- Part of a moving weight that leans a ball-shaped vehicle. Five equal plates hang in a stack under a carriage.
- The stack must weigh at least 18 kg.
- Datum: the middle of the carriage. Two M8 bolts hang down at 140 either side, across the direction of travel. On each, a spacer 16 in diameter and 60 long stands between the carriage and the stack.
- Room for the stack: 480 along the line of the bolts, 160 in the direction of travel, 110 high.
- Motion: 250 each way at 300 mm/s, for as long as the vehicle runs.
- The same vehicle has five fixed ballast plates, 20 thick, each with a window of 390 × 68 and corners of radius 10. What is cut out of them is free to use.
- Dry indoor air. Five plates a year.

Each plate has to weigh at least 3.6 kg, and the windows of the fixed ballast leave steel of just the right size. The plate is the piece from inside the window: S235, 20 thick, 389 × 67, which leaves 0.5 all round for the laser's cut. Its corners follow the window's radius of 10.

The weight is 389 × 67 × 20 mm³ × 7.85 g/cm³ = 4.1 kg, so five give 20 kg in a stack 100 high. No extra plate has to be bought.

The long side lies along the line of the bolts, so the stack is only 67 wide in its direction of travel and takes little of the stroke. Two 9 mm holes, 280 apart, are drilled for the M8 bolts. The bolts clamp the stack, so the plates need no other features.

CAD program (build123d, mm):

```python
"""Steering plate. X runs along the line of the bolts, y in the direction of travel, z up from the plate's underside; the origin is plumb below the middle of the carriage."""

from build123d import *

BOTH = (-1, 1)
PLATE_T = 20
TRIM_WINDOW = (68, 390, 10)  # the fixed ballast plates' window: width, length, corner radius; the steering plates are cut from inside it
WEIGHT = (TRIM_WINDOW[1] - 1, TRIM_WINDOW[0] - 1, TRIM_WINDOW[2])
WEIGHT_BOLT_X = 140
CLEAR = {3: 3.4, 4: 4.5, 5: 5.5, 6: 6.6, 8: 9}
CUT = Mode.SUBTRACT


def rod(d, z0, z1, at=((0, 0),), mode=Mode.ADD):
    with Locations(*at), Locations((0, 0, (z0 + z1) / 2)):
        Cylinder(d / 2, abs(z1 - z0), mode=mode)


def hole(d, z0, z1, at=((0, 0),)):
    rod(d, z0, z1, at, CUT)


def outline(points, plane=Plane.XZ, corner=0):
    with BuildSketch(plane) as sketch:
        Polygon(*points, align=None)
        if corner:
            fillet(sketch.vertices(), corner)
    return sketch.sketch


def oblong(x0, x1, y0, y1, corner=3, z=0):
    return outline([(x0, y0), (x1, y0), (x1, y1), (x0, y1)], Plane.XY.offset(z), corner)


def centred(length, width, corner=3, z=0):
    return oblong(-length / 2, length / 2, -width / 2, width / 2, corner, z)


with BuildPart() as plate:
    extrude(centred(*WEIGHT), PLATE_T)
    hole(CLEAR[8], 0, PLATE_T, [(s * WEIGHT_BOLT_X, 0) for s in BOTH])

result = plate.part
```
